Under a robot's base, a 3 mm plate of 276 mm diameter closes a round opening of 240 mm against dust and splashed coolant, and this part seals the joint. The plate lies in a recess of 278 mm diameter and 7 mm depth, measured from the floor, and is held by twelve M5 button-head screws on a 258 mm circle, the first at 15°; their 2.75 mm heads must stay clear of the floor. The joint is opened only for work on the cables, and 120 are needed a year.

Height decides the thickness. The recess is 7 mm deep, and the plate and screw heads use 3 + 2.75 = 5.75 mm. A 1 mm sheet squeezed to 0.8 mm leaves 0.45 mm above the floor.

The screws stand only 67 mm apart, close enough to press solid rubber evenly, so I use NBR, which also withstands oil. The ring runs from 240 to 276 mm. Its 5.5 mm holes lie in the middle of that 18 mm band, with 6.25 mm of rubber on each side.

It is cut flat by laser from sheet, which needs no tool for 120 pieces.

CAD program (OpenSCAD, mm):

```openscad
// Floor gasket.

$fn = 360;

FLOOR_GASKET_SHEET = 1;
CLEAR = 5.5;  // clearance hole for M5

FLOOR_D = 276;
FLOOR_OPENING = 240;
FLOOR_HOLES = 12;
FLOOR_HOLES_R = 129;

eps = 0.01;

function spaced(count, first = 0) = [for (k = [0 : count - 1]) first + 360 * k / count];

module drilled_sheet(thickness) {
    linear_extrude(thickness)
        difference() {
            circle(d = FLOOR_D);
            for (angle = spaced(FLOOR_HOLES, 15))
                rotate(angle)
                    translate([FLOOR_HOLES_R, 0])
                        circle(d = CLEAR, $fn = 96);
            children();
        }
}

drilled_sheet(FLOOR_GASKET_SHEET)
    circle(d = FLOOR_OPENING);
```
